Technicians reach a drone's autopilot through an opening in the sloping nose. This cover closes it.

What it has to do:

- Cover an opening of 50 x 98 mm, centred on the datum, in a flat area of the body.
- Land on eight threaded M3 posts, 4.2 mm in diameter, at (±31.5, ±24) and (±17, ±55.5).
- Hold a foam gasket, 3.2 mm thick when free, down to 2.3 mm all round, including between the posts.
- Use M3 screws 6 mm long, which must catch at least 3 mm of thread.
- Keep out rain, stand years of sun, and match a white ASA body.
- Let satellite and radio signals pass.

We need 100 a year.

The area it covers is flat, so the hatch can be flat too, and a laser cuts it from sheet with no mould. ASA stands sunlight, matches the body and lets radio signals through.

Thickness is a balance. The longest span between posts is 48 mm, where the sheet must keep soft foam compressed. The screw is 6 mm long and needs 3 mm in the post. I take 2 mm, which leaves 4 mm of thread.

The plate measures 76 x 124 mm. That puts its edge 6.5 mm outside the posts' centres and covers the opening by 13 mm all round. Corners of 18 mm radius stay clear of the screws.

Holes of 3.4 mm let the M3 screws pass freely but are smaller than the posts, so the hatch stops on them and the gasket can't be over-tightened.

CAD program (CadQuery, mm):

```python
"""Hatch."""

import cadquery as cq

clear = {2.5: 2.9, 3: 3.4, 4: 4.5}
hatch_size = (76, 124)
hatch_r = 18
hatch_t = 2
hatch_screws = [(sx * x, sy * y) for x, y in ((31.5, 24), (17, 55.5)) for sx in (1, -1) for sy in (1, -1)]

t = hatch_t
hole = clear[3]

result = (
    cq.Workplane("XY")
    .rect(*hatch_size)
    .extrude(t)
    .edges("|Z")
    .fillet(hatch_r)
    .cut(cq.Workplane("XY").pushPoints(hatch_screws).circle(hole / 2).extrude(t))
)
```
